The emergency stop on an outdoor machine must not be caught by things that slide up or down the wall, such as a ladder being set up, yet a flat hand must reach it at once. Design the guard around it.

- The button fits a 22.3 mm hole. Its collar is 29.5 mm across and clamps the guard against a flat wall, with a ring nut behind.
- The red head is 40 mm across. It lies from 20 to 39 mm above the collar's seat and travels 5 mm when pressed.
- The head must turn by hand for release.
- A moving cover passes 44 mm above the button's centre.
- The guard must be easy to see, and survive knocks, sun and frost.

A closed collar would protect best, but fingers could not grip the head to turn it. I keep only the two ends of an oblong cup, above and below the button, and open both sides. The opening is 44 mm wide at the base and about 54 at the top, more than the 40 mm head.

The ends rise 30 mm from the wall. The head's top stands at 40.5 mm, and at 35.5 when pressed, so a flat palm always reaches it before it meets the guard. The price is that a straight bump from the front can press it too. The cup is 74 mm long, which leaves 7 mm under the moving cover.

Polycarbonate takes the knocks, in frost too, and I mould it in yellow. It must be a UV-stabilised grade, because plain polycarbonate turns brittle in the sun. The base is 1.5 mm thick and is held by the button's own nut, so the guard needs no screws; only that clamping keeps it from turning. The walls thin from about 2.8 to 1.7 mm toward the top, which gives the draft.

The model, in FreeCAD:

```python
"""Stop guard. The origin is the button's centre on the wall; y runs up the wall and z out of it, and the collar's seat is at z = 1.5."""

import math
import FreeCAD as App
import Part
from FreeCAD import Vector

CORNERS = ((1, 1), (-1, 1), (-1, -1), (1, -1))
STOP_HOLE = 22.3
GUARD_T = 1.5
GUARD = (46, 74)


def tan(degrees):
    return math.tan(math.radians(degrees))


def oblong(width, height, radius, z):
    arcs = []
    for k, (a, b) in enumerate(CORNERS):
        centre = Vector(a * (width / 2 - radius), b * (height / 2 - radius), z)
        arcs.append(Part.makeCircle(radius, centre, Vector(0, 0, 1), 90 * k, 90 * k + 90))
    edges = []
    for this, following in zip(arcs, arcs[1:] + arcs[:1]):
        start = this.valueAt(this.LastParameter)
        end = following.valueAt(following.FirstParameter)
        edges += [this, Part.makeLine(start, end)]
    return Part.Wire(edges)


def along(corners, x0, x1):
    """A prism along x through corners (y, z)."""
    points = [Vector(x0, y, z) for y, z in corners]
    return Part.Face(Part.makePolygon(points + points[:1])).extrude(Vector(x1 - x0, 0, 0))


def taper(width, height, radius, z0, z1, draft=1.0):
    """A rounded block that has these sizes at z0 and draws in toward z1."""
    less = abs(z1 - z0) * tan(draft)
    return Part.makeLoft([
        oblong(width, height, radius, z0),
        oblong(width - 2 * less, height - 2 * less, radius - less, z1),
    ], True, True)


guard = taper(*GUARD, 18, 0, 30, 1.5)
guard = guard.cut(taper(41, 69, 15.5, 30, GUARD_T, 0.6))
inside_edges = [e for e in guard.Edges if abs(e.CenterOfMass.z - GUARD_T) < 0.01]
guard = guard.makeFillet(GUARD_T / 2, inside_edges)
guard = guard.cut(along([(-22, GUARD_T), (22, GUARD_T), (27, 31), (-27, 31)], -30, 30))  # open at both sides for the hand
guard = guard.cut(Part.makeCylinder(STOP_HOLE / 2, 4, Vector(0, 0, -1)))

result = guard.removeSplitter()
Part.show(result)
```
